- Upper half of the inner race of a crossed roller bearing; it also carries a fixed gear and takes the robot's screws.
- Datum z = 0: the plane of the rollers, where a lower race half meets it.
- Rollers: 62, each 1.5 × 1.45 mm, on a 30.2 mm pitch circle, leaning 45° alternately; 18 N on the worst one.
- The lower half has a 22.995 mm spigot, 2.0 mm high. Eight M1.6 screws come up from it on a 25.6 mm circle, at 11.25° + 45° steps.
- The gear sits at z = 3.75, with a 22.995 mm spigot 1.35 mm deep. M1.6 screws come down on a 26 mm circle: eight at 22.5° + 45° steps, four at 45° + 90° steps.
- Seal lip: free edge 28.2 mm across at z = 2.18, made for a 28.5 mm land, pushed on from above.
- The outer race's bore is 30.4 mm.
- Greased; 5,000 a year.

Rollers and a rubbing lip both want a hard, smooth surface, so the ring is 100Cr6 at 60 HRC. It is turned from tube, and its twenty M1.6 threads are cut through while it is soft.

The raceway is a 45° flank from 28.08 mm at the split to 30.0 mm, which leaves 0.2 mm to the outer race's bore. Flank, split face and 23.0 mm bore are ground in one holding, so the track runs true to the spigots.

Above the race the outside steps down to the 28.5 mm land. Its top 0.6 mm is a cone down to 28.1 mm; that starts inside the free lip and opens it as the seal goes on. The thread mouths are countersunk to only 1.85 mm, because 0.125 mm of metal is left between them and the cone's small end.

The eight threads on the 25.6 mm circle take their screws from below; countersunk only at the top, they would give these screws no lead-in. So these eight have a countersink at the split face too, cut while the ring is soft and deep enough to measure 1.85 mm once that face is ground; that leaves 0.31 mm to the edge of the flank and 0.125 mm to the bore's chamfer.

The part in build123d (millimetres):

```python
"""Inner ring. Upper half of the output bearing's inner race, with the threads under the circular spline"""

import math
from build123d import *

UNIT_H = 11.05
EDGE = 0.25  # chamfer at both ends of the bore
BREAK = 0.15  # chamfer on the race's upper edge; also taken off the diameter of the thread mouths
M1_6 = 1.6
M1_6_MOUTH = 2.0
ROLLER_D = 1.5
RACE_D = 30.2
RACE_Z = 4.8
RACE_GAP = 0.2  # between the lands of the two rings
VEE = ROLLER_D / math.sqrt(2)  # from the pitch circle to the bottom of a vee
FLANK = VEE - RACE_GAP / 2  # from the bottom of a vee to its land
SPLINE_H = 2.5
SPLINE_Z = UNIT_H - SPLINE_H
SPLINE_PCD, SPLINE_HOLES, SPLINE_HOLE_ANGLE = 26.0, 8, 22.5
NOTCHES = 4
NOTCH_ANGLE = 45
INNER_H = SPLINE_Z - RACE_Z
INNER_D = RACE_D - RACE_GAP
INNER_BORE = 23.0  # takes the spigots of circular spline and rear race
INNER_MOUTH = M1_6_MOUTH - BREAK  # of its threads, which stand close to the seal's land
LAND_D, LAND_Z = 28.5, 6.7  # the seal's lip runs here
LAND_LEAD_R, LAND_LEAD_H = 0.2, 0.6  # a cone that starts inside the free lip and opens it
RACE_SCREWS, RACE_SCREW_PCD = 8, 25.6
RACE_SCREW_ANGLE = SPLINE_HOLE_ANGLE / 2
INNER_THREADS = ((SPLINE_PCD, SPLINE_HOLES, SPLINE_HOLE_ANGLE), (SPLINE_PCD, NOTCHES, NOTCH_ANGLE), (RACE_SCREW_PCD, RACE_SCREWS, RACE_SCREW_ANGLE))

r, bore, land, step = INNER_D / 2, INNER_BORE / 2, LAND_D / 2, LAND_Z - RACE_Z
with BuildPart() as ring:
    with BuildSketch(Plane.XZ):
        Polygon((bore + EDGE, 0), (r - FLANK, 0), (r, FLANK), (r, step - BREAK), (r - BREAK, step), (land, step),
                (land, INNER_H - LAND_LEAD_H), (land - LAND_LEAD_R, INNER_H), (bore + EDGE, INNER_H), (bore, INNER_H - EDGE), (bore, EDGE), align=None)
    revolve(axis=Axis.Z)
    for pcd, count, angle in INNER_THREADS:
        with Locations((0, 0, INNER_H)), PolarLocations(pcd / 2, count, angle):
            CounterSinkHole(M1_6 / 2, INNER_MOUTH / 2, counter_sink_angle=90)
    # The race screws enter from below: a 90 degree countersink at the split face, to this size after grinding
    with PolarLocations(RACE_SCREW_PCD / 2, RACE_SCREWS, RACE_SCREW_ANGLE):
        Cone(INNER_MOUTH / 2, 0, INNER_MOUTH / 2, align=(Align.CENTER, Align.CENTER, Align.MIN), mode=Mode.SUBTRACT)

result = ring.part
```
